A toy quadcopter's propeller is driven through this shaft at 7,000 rpm, with up to 8.7 mN m of torque and 0.54 N of upward pull. Measured up from the underside of the driving gear, the gear's plastic hub has a 2.03 mm bore 3.15 long; two plain bushes of 2.00 mm bore lie at 3.3 to 5.3 and 17.5 to 19.5; and a plastic collar with a 1.78 mm blind bore starts at 19.65 and must come to rest with its floor at 28.0, which sets the rotor's end play. The shaft enters from below with the gear already on it, a cover lies 1.2 mm under the gear, and 800,000 are needed a year.

Everything goes on from one end, so the diameters step down from bottom to top. A head 3 mm across and 0.7 thick sits under the gear and carries the lift into it, leaving 0.5 mm above the cover. That shape, at 800,000 a year, suits cold heading from wire. Stainless steel 304 resists rust in the bushes.

- **Gear seat:** 2.05 mm over 3 mm, a press fit in the 2.03 bore.
- **Journal:** 1.97 mm, which gives 0.03 running clearance in the bushes.
- **Collar end:** 1.8 mm from 19.3 upward, so the knurl raised on it can still pass the bushes.
- **Length:** 28 mm above the head. The top face is the collar's stop, and its edge has a 0.3 chamfer to start the press.

At 8.7 mN m the thin end sees 16 × 8.7/(π × 1.8³) = 7.6 MPa in torsion, so torsion does not set the size.

The two press fits need more than plain lands. Those would have 0.02 mm of interference, and a moulded bore can stray by more than that. The gear or the collar could then slip under the torque, and the propeller could lift off with its collar. So each land carries a straight knurl of eight crests, rolled on after heading: 2.15 mm over the crests from 0.5 to 2.5 on the gear seat, and 1.9 mm from 21 to 26 on the collar end, which passes the 2.00 bushes with 0.1 to spare.

The crests bite 0.06 mm into either bore. On the gear seat, the shorter of the two, the torque presses them with 8.7/1.045 = 8.3 N on 8 × 0.06 × 2 = 0.96 mm², or 8.7 MPa, which acetal or nylon bears easily. At a friction of 0.2 the lift asks for 0.54/0.2 = 2.7 N of grip on the collar end, over 8 × 5 = 40 mm of crest, which is little even after the plastic has relaxed.

The part in CadQuery (millimetres):

```python
"""Rotor shaft."""

import cadquery as cq

TOWER_HIGH = 25.8
GEAR_Z = 6.3
SHAFT_D, SHAFT_END, SHAFT_LENGTH, SHAFT_HEAD = 1.97, 1.8, 28, (3, 0.7)  # the journal is ground; the end is thinner, so that its knurl passes the bushes
SHAFT_SEAT = (2.05, 3)  # the gear's: diameter, length
SHAFT_KNURLS = [(2.15, 0.5, 2.5), (1.9, 21, 26)]  # the gear's and the collar's: diameter over the crests, from, to
SHAFT_STEP = TOWER_HIGH - 0.2 - GEAR_Z


def make_rotor_shaft():
    seat = cq.Workplane("XY").circle(SHAFT_SEAT[0] / 2).extrude(SHAFT_SEAT[1])
    journal = cq.Workplane("XY").circle(SHAFT_D / 2).extrude(SHAFT_STEP)
    end = cq.Workplane("XY").circle(SHAFT_END / 2).extrude(SHAFT_LENGTH).faces(">Z").edges().chamfer(0.3)
    head = cq.Workplane("XY").circle(SHAFT_HEAD[0] / 2).extrude(-SHAFT_HEAD[1]).faces("<Z").edges().fillet(0.25)
    shaft = seat.union(journal).union(end).union(head)
    for crests, low, high in SHAFT_KNURLS:  # straight knurls that bite into the plastic bores
        knurl = (
            cq.Workplane("XY", origin=(0, 0, low))
            .polarArray(crests / 2 - 0.15, 0, 360, 8)
            .polygon(4, 2 * 0.15)
            .extrude(high - low)
        )
        shaft = shaft.union(knurl)
    return shaft


result = make_rotor_shaft()
```
